- Job: turn air pressure into the push that closes a sprue gripper.
- Datum: the plane of its rear stop, z forward, mm.
- Bore 16 H8. The stop is a ring, 11 inside, with a pocket 2.5 deep behind it.
- Carries a U-cup seal 16 x 10 x 2.5, lips rearward, and a split guide ring 16 x 14 x 2, as far apart from the front guide as possible.
- Return spring: 15.2 outside, 1.0 wire, rear end at z 7.5. It must stay off the seal's track.
- Ring magnet 12 x 8 x 4, brittle, just behind z 13.85. It works a magnetic switch in a slot in the cylinder's side.
- Wedge: shoulder at z 13.85, pilot 5.47 x 2, M5 stud reaching 10 back. It is screwed in firmly, so the piston must be held against turning.
- Loads: 141 N thrust, 16 N spring, up to 200 N sideways on the guide ring.
- Greased, up to 60 °C; five million strokes.
- 2,000 a year.

Seal, guide ring, spring and wedge must share one axis, which makes this a turned part. The lands, both grooves, pilot seat and thread are cut in one chucking. In 6061-T6 it stays light; anodising protects it.

The body is 15.6 across, so metal never touches the bore. The guide ring sits at the rear, far from the front guide: 200/(15.9 x 2) = 6 MPa on it. The seal groove ahead of it is 10 across and 2.8 wide.

A step of 12.9, 0.3 smaller than the spring's 13.2 bore, centres it. The nose is 7.8 across and 4.15 long, so the wedge seats on metal and the 4 mm magnet is not pinched.

A 5.5 H7 seat centres the wedge ahead of the M5 thread. The thread is blind: 1.3 of metal remains between its drill point and the driver slot, so air cannot pass. The slot, 1.5 wide, is in a 7 mm hub that drops into the stop's pocket.

The model, in CadQuery:

```python
"""Piston."""

import math
import cadquery as cq

EDGE_BREAK = 0.3
DRILL_POINT = 140
BORE_D = 16  # H8
PISTON_TAP = (5, 0.8, 11.2, 12.6)
PISTON_D = BORE_D - 0.4  # only the guide ring and the seal touch the bore
PISTON_LENGTH = 9.7
PISTON_CHAMFER = 0.2
SPRING_SEAT_Z = 7.5
SPRING_PILOT_D = 12.9  # 0.3 under the return spring's bore
PISTON_HUB_D = 7
PISTON_HUB_LENGTH = 2
GUIDE_RING_WIDTH = 2
GUIDE_RING_WALL = 1
GUIDE_GROOVE_D = BORE_D - 2 * GUIDE_RING_WALL - 0.1
GUIDE_GROOVE_Z = 0.8
GUIDE_GROOVE_WIDTH = GUIDE_RING_WIDTH + 0.1
SEAL_GROOVE_D = 10  # for a pneumatic U-cup 16 x 10 x 2.5
SEAL_GROOVE_Z = 3.7
SEAL_GROOVE_WIDTH = 2.8
MAGNET_ID = 8
MAGNET_THICK = 4  # bonded ferrite: its short field works the switch on a sprue, and frees it at both ends of the stroke
NOSE_D = MAGNET_ID - 0.2
NOSE_LENGTH = MAGNET_THICK + 0.15  # the wedge seats on the nose and does not pinch the magnet
PILOT_SEAT_D = 5.5  # H7, centres the wedge
PILOT_SEAT_DEPTH = 2.5
DRIVER_SLOT_WIDTH = 1.5
DRIVER_SLOT_DEPTH = 1.2


def drilled(d, depth):
    """A blind hole with its drill point, down from the origin."""
    point = d / 2 / math.tan(math.radians(DRILL_POINT / 2))
    return (
        cq.Workplane("XZ")
        .polyline([(0, 0), (d / 2, 0), (d / 2, -depth), (0, -depth - point)])
        .close()
        .revolve(360, (0, 0, 0), (0, 1, 0))
    )


def tapped(d, pitch, thread_depth, drill_depth):
    """A blind tapped hole, down from the origin."""
    thread = cq.Workplane("XY").circle(d / 2).extrude(-thread_depth)
    return drilled(d - pitch, drill_depth).union(thread)


def lead_in(d, length=EDGE_BREAK, angle=45):
    """A chamfer for the mouth of a hole at the origin."""
    mouth = d / 2 + length * math.tan(math.radians(angle))
    return (
        cq.Workplane("XZ")
        .polyline([(0, 0), (mouth, 0), (d / 2, -length), (0, -length)])
        .close()
        .revolve(360, (0, 0, 0), (0, 1, 0))
    )


piston = (
    cq.Workplane("XY")
    .circle(PISTON_D / 2)
    .extrude(SPRING_SEAT_Z)
    .edges("%CIRCLE")
    .chamfer(PISTON_CHAMFER)
    # centres the return spring
    .faces(">Z")
    .workplane()
    .circle(SPRING_PILOT_D / 2)
    .extrude(PISTON_LENGTH - SPRING_SEAT_Z)
    .faces(">Z")
    .edges()
    .chamfer(EDGE_BREAK)
    # carries the magnet
    .faces(">Z")
    .workplane()
    .circle(NOSE_D / 2)
    .extrude(NOSE_LENGTH)
    .faces(">Z")
    .edges()
    .chamfer(PISTON_CHAMFER)
)

for d, z, width in ((GUIDE_GROOVE_D, GUIDE_GROOVE_Z, GUIDE_GROOVE_WIDTH), (SEAL_GROOVE_D, SEAL_GROOVE_Z, SEAL_GROOVE_WIDTH)):
    groove = cq.Workplane("XY", origin=(0, 0, z)).circle(PISTON_D).circle(d / 2).extrude(width)
    piston = piston.cut(groove)

piston = (
    piston
    # to hold and turn it by
    .faces("<Z")
    .workplane()
    .circle(PISTON_HUB_D / 2)
    .extrude(PISTON_HUB_LENGTH)
    .faces("<Z")
    .edges()
    .chamfer(PISTON_CHAMFER)
    .faces("<Z")
    .workplane()
    .rect(PISTON_D, DRIVER_SLOT_WIDTH)
    .cutBlind(-DRIVER_SLOT_DEPTH)
)

nose_end = (0, 0, PISTON_LENGTH + NOSE_LENGTH)
pilot_seat = cq.Workplane("XY").circle(PILOT_SEAT_D / 2).extrude(-PILOT_SEAT_DEPTH)
piston = (
    piston.cut(tapped(*PISTON_TAP).translate(nose_end))
    .cut(pilot_seat.translate(nose_end))
    .cut(lead_in(PILOT_SEAT_D, PISTON_CHAMFER).translate(nose_end))
)

result = piston
```
